The front and outer side of a robot's left thigh need a cover that protects the hip's screws and cable and lets the knee motor behind it cool. From the hip's centre (x outward, y back, z up), the thigh's side plate has a rounded top of 37 mm radius with its outer face at x = 58, a cable loops outside it to about x = 66, and M3 threads lie at y = 0, z = 31 on x = 58 and at y = 10, z = −292 on x = 38. A brace has its front face at y = −43 and an opening from z = −124 to −245, hip parts sweep a 69 mm radius inward of x = 43, the shin's cover starts at z = −326, and the cover goes on from the front, on 20 robots a year.

At 365 mm long, with a dome, windows and louvres, this panel would need a costly mould, so at 20 a year I print it in PA12 powder. Most of the wall is 3.5 mm thick, because the shape is long and open at the back.

A drum of 40.5 mm radius covers the hip's end. Its inside reaches x = 69.5, which leaves 11.5 mm over the side plate for the cable. Its rear lip starts at x = 59 and would catch the cable on the way, so the panel is held 8 mm outward as it goes on from the front, and is pushed inward last. Inward of x = 43 everything within 69 mm of the hip axis is cut away for the sweeping parts. The lower end stops at z = −324, 2 mm above the shin's cover.

The long window lies over the brace's opening and is cut right through, past its frame's rear face at y = −43.3. A recess that ended with the bevel, at y = −48, would leave a floor 4.7 mm thick in front of the knee motor and keep the air from it. Five louvres below it vent the gap in front of the brace. The windows' bevelled frames end 0.3 mm in front of the brace.

Two screws hold the panel on bosses. A print this long shrinks by an uncertain amount, so the upper hole is 3.8 mm instead of 3.4 mm. That alone is not enough: PA12 powder prints hold about ±0.3%, which is ±1 mm over the 323 mm between the screws, while the upper hole gives ±0.4 mm and a round countersink at the lower screw would give none. So the lower hole and its countersink are drawn out by 1 mm up and down, into a slot of 3.4 × 5.4 mm.

The part in FreeCAD (millimetres):

```python
"""Left thigh panel."""

import math
import FreeCAD as App
import Part
from FreeCAD import Vector

CLEARANCE = {3: 3.4}  # ISO 273 medium
HEAD = {3: 5.5}  # ISO 4762
SUNK_HEAD = 2.24
HIP_SWEEP = 69
THIGH_FRONT, THIGH_TRUSS, THIGH_FACE = -37, 6, -52
THIGH_ROWS = [(-324, 42, -44, 14), (-290, 44, -49, 17), (-250, 47, -52, 19), (-180, 55, -52, 22), (-110, 63, -52, 26), (-60, 72, -52, 31), (-44, 75, -52, 33)]  # z, outer, front, bevel
THIGH_EDGE = [(-39, -49), (-39, -101), (-20, -121), (-20, -239), (-33, -248), (-33, -298), (-23, -322), (-23, -330)]
THIGH_WINDOW = [(28, -65), (-20, -65), (-20, -84), (-9, -98), (23, -98)]
THIGH_FIELD = [(19, -124), (-13, -124), (-13, -237), (1, -237)]
LOUVRES, LOUVRE_Z, LOUVRE_PITCH = 5, -257, 8
PLANES = {"x": App.Rotation(Vector(1, 1, 1), 120), "y": App.Rotation(Vector(1, 0, 0), 90), "z": App.Rotation()}
AXES = {"x": Vector(1, 0, 0), "y": Vector(0, 1, 0), "z": Vector(0, 0, 1)}


def placed(axis, level, shape):
    """Puts a sketch on the plane at that level; it reads (y, z), (x, z) or (x, y)."""
    return shape.transformed(App.Placement(AXES[axis] * level, PLANES[axis]).toMatrix())


def outline(points, radius=0):
    """A polygon with round corners; a third number is that corner's own radius."""
    corners, arcs = [Vector(p[0], p[1], 0) for p in points], []
    for k, here in enumerate(corners):
        r = points[k][2] if len(points[k]) > 2 else radius
        if not r:
            arcs.append((here, here))
            continue
        back = (corners[k - 1] - here).normalize()
        ahead = (corners[(k + 1) % len(corners)] - here).normalize()
        half = back.getAngle(ahead) / 2
        run = r / math.tan(half)
        middle = (back + ahead).normalize() * (r / math.sin(half) - r)
        arcs.append((here + back * run, here + middle, here + ahead * run))
    return chained(arcs)


def chained(arcs):
    edges = []
    for arc, following in zip(arcs, arcs[1:] + arcs[:1]):
        if len(arc) == 3:
            edges.append(Part.Arc(*arc).toShape())
        if (following[0] - arc[-1]).Length > 1e-6:
            edges.append(Part.LineSegment(arc[-1], following[0]).toShape())
    return Part.Wire(edges)


def wrap(*circles):
    """The outline of a band drawn anticlockwise round circles (u, v, radius)."""
    turns = [math.atan2(b[1] - a[1], b[0] - a[0]) - math.acos((a[2] - b[2]) / math.dist(a[:2], b[:2])) for a, b in zip(circles, circles[1:] + circles[:1])]
    arcs = []
    for k, (u, v, r) in enumerate(circles):
        start, sweep = turns[k - 1], (turns[k] - turns[k - 1]) % math.tau
        arcs.append([Vector(u + r * math.cos(start + sweep * t), v + r * math.sin(start + sweep * t), 0) for t in ((0, 0.5, 1) if r else (0,))])
    return chained(arcs)


def oblong(u0, u1, v0, v1, radius=0):
    return outline([(u0, v0), (u1, v0), (u1, v1), (u0, v1)], radius)


def inset(points, by):
    """An anticlockwise polygon drawn in on all sides."""
    out = []
    for k, p in enumerate(points):
        before, after = points[k - 1], points[(k + 1) % len(points)]
        here = Vector(p[0], p[1], 0)
        a = (here - Vector(before[0], before[1], 0)).normalize()
        b = (Vector(after[0], after[1], 0) - here).normalize()
        moved = here + Vector(-a.y - b.y, a.x + b.x, 0) * (by / (1 + a.dot(b)))
        out.append((moved.x, moved.y, *p[2:]))
    return out


def slab(axis, lo, hi, wire):
    """Extrudes a sketch along an axis; the sketch reads (y, z), (x, z) or (x, y)."""
    return placed(axis, lo, Part.Face(wire)).extrude(AXES[axis] * (hi - lo))


def faceted(axis, levels):
    """A solid with flat facets through (level, polygon) pairs."""
    return Part.makeLoft([placed(axis, level, outline(points)) for level, points in levels], True, True)


def sculpted(rows, section, wall=0, steps=20):
    """A smooth solid along z through rows (z, sizes...); section makes a polygon with round corners of each row. With a wall: the room inside."""
    rates = [[(v - u) / (b[0] - a[0]) for u, v in zip(a, b)] for a, b in zip(rows, rows[1:])]
    slopes = [rates[0], *([2 * p * q / (p + q) if p * q > 0 else 0 for p, q in zip(a, b)] for a, b in zip(rates, rates[1:])), rates[-1]]
    wires, low, high = [], rows[0][0] - bool(wall), rows[-1][0] + bool(wall)
    for n in range(steps + 1):
        z = low + (high - low) * n / steps
        k = max([0, *(i for i, row in enumerate(rows[:-1]) if row[0] <= z)])
        h = rows[k + 1][0] - rows[k][0]
        t = (z - rows[k][0]) / h
        row = [(1 + 2 * t) * (1 - t) ** 2 * a + t * (1 - t) ** 2 * h * p + t * t * (3 - 2 * t) * b + t * t * (t - 1) * h * q for a, b, p, q in zip(rows[k], rows[k + 1], slopes[k], slopes[k + 1])]
        wires.append(placed("z", z, outline(inset(section(*row[1:]), wall))))
    return Part.makeLoft(wires, True, False, False, 8)


def recess(skin, wire, depth):
    """A shallow field in the front of a sculpted cover."""
    return slab("y", -150, -12, wire).cut(skin.translated(Vector(0, depth, 0)))


UPPER, UPPER_GRIP = Vector(58, 0, 31), 4
LOWER, LOWER_GRIP = Vector(38, 10, -292), 5
PANEL_PLAY = 0.4  # more room at the upper screw, for the shrinkage of the long print
PANEL_SLOT = 1  # the lower screw's room up and down: 0.3% of the 323 between the screws


def leg_section(outer, front, bevel):
    return [(-70, front, 0), (outer - bevel, front, 8), (outer, front + bevel * 0.45, 8), (outer, 70, 0), (-70, 70, 0)]


skin, top = sculpted(THIGH_ROWS, leg_section), THIGH_ROWS[-1][0]
drum = Part.makeLoft([placed("x", x, wrap((0, 0, 40.5 - by), (by - 40.5, top - 1, 0), (39 - by, top - 1, 0)))
                      for x, by in ((46.5, 0), (60, 0), (70, 1), (74.5, 5))], True, True)
panel = skin.fuse(drum)  # the drum over the hip's bolts
panel = panel.cut(sculpted(THIGH_ROWS, leg_section, 3.5))
panel = panel.cut(slab("x", 44, 69.5, wrap((0, 0, 37.6), (-37.6, top - 4, 0), (36.5, top - 4, 0))))
panel = panel.cut(Part.makeBox(15, 60, 120, Vector(44, 0, -60)))
panel = panel.cut(slab("x", -80, 80, outline([(38, top), (42, -110), (30, -330), (80, -330), (80, top)])))
panel = panel.cut(slab("y", -60, 80, outline([(-80, 0), (-80, -330), *reversed(THIGH_EDGE), (-39, 0)])))
panel = panel.cut(Part.makeBox(126.5, 120, 52, Vector(-80, -60, -52)))
panel = panel.cut(Part.makeCylinder(HIP_SWEEP, 123, Vector(-80, 0, 0), AXES["x"]))

for field, bevel in ((THIGH_WINDOW, 8), (THIGH_FIELD, 4)):
    panel = panel.fuse(slab("y", THIGH_FACE + 2, THIGH_FRONT - THIGH_TRUSS - 0.3, outline(inset(field, -bevel))))
panel = panel.cut(faceted("y", [(y, inset(THIGH_WINDOW, by)) for y, by in ((THIGH_FACE - 1, -8), (THIGH_FACE + 6, 0), (THIGH_FRONT, 0))]))
panel = panel.cut(faceted("y", [(y, inset(THIGH_FIELD, by)) for y, by in ((THIGH_FACE - 1, -2), (THIGH_FACE + 4, 3), (THIGH_FRONT, 3))]))  # right through, for the knee motor's air
for field in ([(52, -82), (58, -70), (53, -112), (47, -118)], [(46, -126), (51, -121), (45, -176), (34, -194)]):
    panel = panel.cut(recess(skin, outline(field, 1), 1.2))
for k in range(LOUVRES):
    z = LOUVRE_Z - LOUVRE_PITCH * k
    panel = panel.cut(slab("y", -60, -30, oblong(-29, 5 - k, z - 2, z + 2, 1.5)))

panel = panel.fuse(Part.makeCylinder(5.5, 15, UPPER, AXES["x"]))
panel = panel.fuse(Part.makeCylinder(6, 4, LOWER, AXES["x"]))
panel = panel.cut(Part.makeCylinder((CLEARANCE[3] + PANEL_PLAY) / 2, UPPER_GRIP, UPPER, AXES["x"]))
panel = panel.cut(Part.makeCylinder((HEAD[3] + 0.5 + PANEL_PLAY) / 2, 20, UPPER + AXES["x"] * UPPER_GRIP, AXES["x"]))
hole, head, mouth = CLEARANCE[3] / 2, (SUNK_HEAD * 3 + 0.1) / 2, LOWER_GRIP + 0.05
slot = Part.makeLoft([placed("x", LOWER.x + x, wrap((LOWER.y, LOWER.z - PANEL_SLOT, r), (LOWER.y, LOWER.z + PANEL_SLOT, r)))
                      for x, r in ((0, hole), (mouth - head + hole, hole), (mouth, head), (mouth + 20, head))], True, True)
panel = panel.cut(slot)  # the lower screw's slot, with its countersink

result = panel.removeSplitter()
Part.show(result)
```
